The stop button on a hand-guided arm's console must not be set off by a sleeve or hose that brushes it from the console's middle. A palm must still reach it from above and from the other sides.

The button stands upright on the console's top, which is 41 mm deep. It has an M20 neck and a mushroom head 30 mm across, whose top is 27 mm above the surface it is seated on. The console's middle lies to one side of it, along the top. In front of it the handle's 16 mm bar runs along the top too, 39.5 to 55.5 mm above it and 20.5 mm from the button's axis. Reckon with 50 N against the guard's upper edge. It is used indoors and wiped with cleaning agents. Please add no screws to the console. 150 a year.

The button itself can hold the guard: a 20.5 mm hole in the foot goes over its neck, and seating the button clamps the foot. That needs no further holes in the console.

The rest is one upright wall on the side of the console's middle. The part is an angle of 2 mm aluminium sheet, laser cut and folded once. The foot is 38 × 42 mm, within the console's depth. The wall is 32 mm high, 3 mm above the mushroom, and its inner face stays 7 mm from the head. Its upper corners would be sharp if left square, just where the hand strikes, so they are rounded to 5 mm and the edges are deburred. The console's outer end and its back are open to the palm. In front the handle's bar is in the way, up to 26.5 mm above the mushroom, so a hand from there has to come over it; the guard can't change that.

The wall is no higher because a palm must reach the button from above. A palm is some 85 mm broad. Centred on the button, it lands on the handle's bar, 26.5 mm too early, and only a handle set 85 / 2 − 20.5 = 22 mm farther forward would change that. With the handle where it is, the hand must come down behind the bar, its middle 22 mm behind the button's axis, where it still covers the whole mushroom. There a wall of 53 mm, nearly as high as the bar, would stop it 24 mm too early. At 32 mm the wall still stops a sleeve or hose from the console's middle. To push the mushroom in by, say, 5 mm, the palm tips over the wall's edge toward the open outer end, by less than 8 mm in 22, or 20°.

A push of 50 N on the edge bends the wall's foot with 50 × 28 / 25.3 = 55 MPa. 5052-H32 takes that without staying bent. Anodising stands the cleaning.

The model, in build123d:

```python
"""Guard."""

from build123d import *

LARGE = (20, 1.5)
CONSOLE_T = 2
GUARD, GUARD_R = (38, 42, 32), 5  # the wall ends 3 above the mushroom, so that a palm can push it from above
HIGH = (Align.CENTER, Align.CENTER, Align.MAX)
X = Vector(1, 0, 0)
Y = Vector(0, 1, 0)


def facing(point, way, x_way=None):
    """A place at the point whose z looks along the way."""
    way = Vector(way)
    return Plane(Vector(point), x_way or (Y if abs(way.X) > 0.99 else X - way * way.X), way).location


def block(x, y, z, mode=Mode.ADD):
    """A block between two values on each axis."""
    with Locations((sum(x) / 2, sum(y) / 2, sum(z) / 2)):
        Box(abs(x[1] - x[0]), abs(y[1] - y[0]), abs(z[1] - z[0]), mode=mode)


def holes(places, diameter, depth):
    with Locations(*places):
        Cylinder(diameter / 2, depth, align=HIGH, mode=Mode.SUBTRACT)


def bend_section(plane, at, thickness):
    """A square bend with an inside radius of one thickness, whose flat ends at the given place."""
    with BuildSketch(plane) as section:
        with Locations((at, 2 * thickness)):
            Circle(2 * thickness)
            Circle(thickness, mode=Mode.SUBTRACT)
            Rectangle(2 * thickness, 2 * thickness, align=(Align.MIN, Align.MAX), mode=Mode.INTERSECT)
    return section.sketch


def tray_span(size, thickness, sides, side, margin):
    """From where to where a wall of a tray runs: it stays the margin short of each neighbouring wall's outside."""
    half = size[1 if side % 180 == 0 else 0] / 2
    return [way * (half - margin * ((side + way * 90) % 360 in sides)) for way in (-1, 1)]


def tray(size, thickness, sides=(0, 90, 180, 270)):
    """A folded tray on z = 0 with walls toward the given angles. Its corners are relieved and left 0.3 open."""
    block(tray_span(size, thickness, sides, 270, 2 * thickness), tray_span(size, thickness, sides, 0, 2 * thickness), (0, thickness))
    for side in sides:
        out = size[0 if side % 180 == 0 else 1] / 2
        bend, wall = tray_span(size, thickness, sides, side, 2 * thickness), tray_span(size, thickness, sides, side, thickness + 0.3)
        extrude(bend_section(Plane(Rot(0, 0, side) * facing((0, bend[1], 0), -Y)), out - 2 * thickness, thickness), bend[1] - bend[0])
        with Locations(Rot(0, 0, side)):
            block((out - thickness, out), wall, (2 * thickness, size[2]))


with BuildPart() as guard:
    tray(GUARD, CONSOLE_T, (90,))
    fillet(guard.edges().filter_by(Axis.Y).group_by(Axis.Z)[-1], GUARD_R)  # the wall's upper corners, where a hand strikes
    holes([Pos(0, -3, CONSOLE_T)], LARGE[0] + 0.5, CONSOLE_T)

result = guard.part
```
